The ram turns oil pressure into the push that raises a 5 t jack. Positions are from the cylinder's floor, with the ram home.

- The bore is 63 mm and the stroke 145 mm.
- Oil ports open in the floor, no nearer than 25 mm to the axis, and must stay open.
- Seals to carry: a U-cup 53 × 63 × 8 mm with a 1.5 mm back-up ring, and a guide band 60 × 63 × 9.8 mm. The U-cup may not travel beyond 183 mm.
- The end nut stops the ram on its face at 227 mm. Its 45 mm rod guide runs to 251 mm, with an O-ring at 239 mm.
- A block takes the push at 308 mm. It has a 20 mm hole, 20 mm deep, and an M6 locking screw 9 mm in from its face.
- Push: 148 kN to hold the full load, up to 168 kN to lift it against friction, and up to 184 kN against the stop.
- Grit reaches the rod. 600 a year.

The push sets the rod. At its thinnest loaded part, 40 mm, 184 kN makes 146 MPa, which C45 carries easily. Piston and rod are one turned piece. The rod is then ground and hard chromed against grit and wear. In a plain corner at the neck the grinding wheel leaves a radius, which strikes the edge of the nut's guide before the shoulder seats. So the rod has a relief from 82 to 85 mm, 44 mm in diameter. At full stroke the relief ends at 230 mm, short of the O-ring at 239 mm.

A 40 mm boss, 5 mm long, rests on the floor and leaves the ports open. The piston has grooves for the U-cup and the guide band. Behind it a 58 mm neck runs to 82 mm, where its shoulder meets the nut after 145 mm of stroke. That keeps the U-cup short of 183 mm, and the guide band 45 mm from the nut's guide at full stroke.

From the relief the rod is 44.9 mm up to 262 mm, just beyond the nut when home. A taper down to 40 mm then leads the O-ring on. The end is a 19.9 mm tenon, 18 mm long, grooved for the locking screw. The shoulder around it takes the push.

CAD program (FreeCAD, mm):

```python
"""Ram."""

import FreeCAD as App
import Part
from FreeCAD import Vector

FIT, PLAY, GAP = 0.05, 0.2, 0.5  # off the radius of rod and tenon; off the piston's diameter; spare width in the U-cup's groove
BORE = 63
ROD_D = 45
RELIEF_D, RELIEF_W = 44, 3  # where the rod meets the neck
PISTON_AT, PISTON_L, RAM_STOP, RAM_EYE, RAM_END_D, ROD_END, ROD_TAPER = 5, 42, 82, 362, 40, 262, 10
BLOCK_BACK = 54
TENON_D = 20
TENON_L = 18
SHOULDER, BLOCK_SCREW = RAM_EYE - BLOCK_BACK, TENON_L / 2 - BLOCK_BACK
CUP_AT, CUP_D, CUP_W, BAND_AT, BAND_W, BAND_T = 11, 53, 8, 27, 10, 1.5

PISTON_R = (BORE - PLAY) / 2
ROD_R = ROD_D / 2 - FIT
TENON_R = TENON_D / 2 - FIT
TENON_END = SHOULDER + TENON_L


def groove(root, start, end):
    """A ring to cut away, down to the root diameter."""
    base = Vector(0, 0, start)
    outer = Part.makeCylinder(root / 2 + 10, end - start, base)
    return outer.cut(Part.makeCylinder(root / 2, end - start, base))


profile = [
    (0, 0),
    (RAM_END_D / 2, 0),  # keeps the oilways open
    (RAM_END_D / 2, PISTON_AT),
    (PISTON_R - 1, PISTON_AT),
    (PISTON_R, PISTON_AT + 1),
    (PISTON_R, PISTON_L),
    ((BORE - 5) / 2, PISTON_L),
    ((BORE - 5) / 2, RAM_STOP),  # meets the top nut
    (RELIEF_D / 2, RAM_STOP),  # lets the grinding wheel run out, so that the shoulder seats
    (RELIEF_D / 2, RAM_STOP + RELIEF_W),
    (ROD_R, RAM_STOP + RELIEF_W),
    (ROD_R, ROD_END),
    (RAM_END_D / 2, ROD_END + ROD_TAPER),  # leads the rod seal on
    (RAM_END_D / 2, SHOULDER),
    (TENON_R, SHOULDER),
    (TENON_R, TENON_END - 1),
    (TENON_R - 1, TENON_END),
    (0, TENON_END),
]

outline = Part.makePolygon([Vector(r, 0, z) for r, z in profile + profile[:1]])
ram = Part.Face(outline).revolve(Vector(0, 0, 0), Vector(0, 0, 1), 360)
ram = ram.cut(groove(CUP_D, CUP_AT - GAP, CUP_AT + CUP_W + BAND_T))
ram = ram.cut(groove(BORE - 2 * BAND_T, BAND_AT, BAND_AT + BAND_W))
ram = ram.cut(groove(TENON_D - 4, RAM_EYE + BLOCK_SCREW - 3.5, RAM_EYE + BLOCK_SCREW + 3.5))  # for a set screw

result = ram
Part.show(result)
```
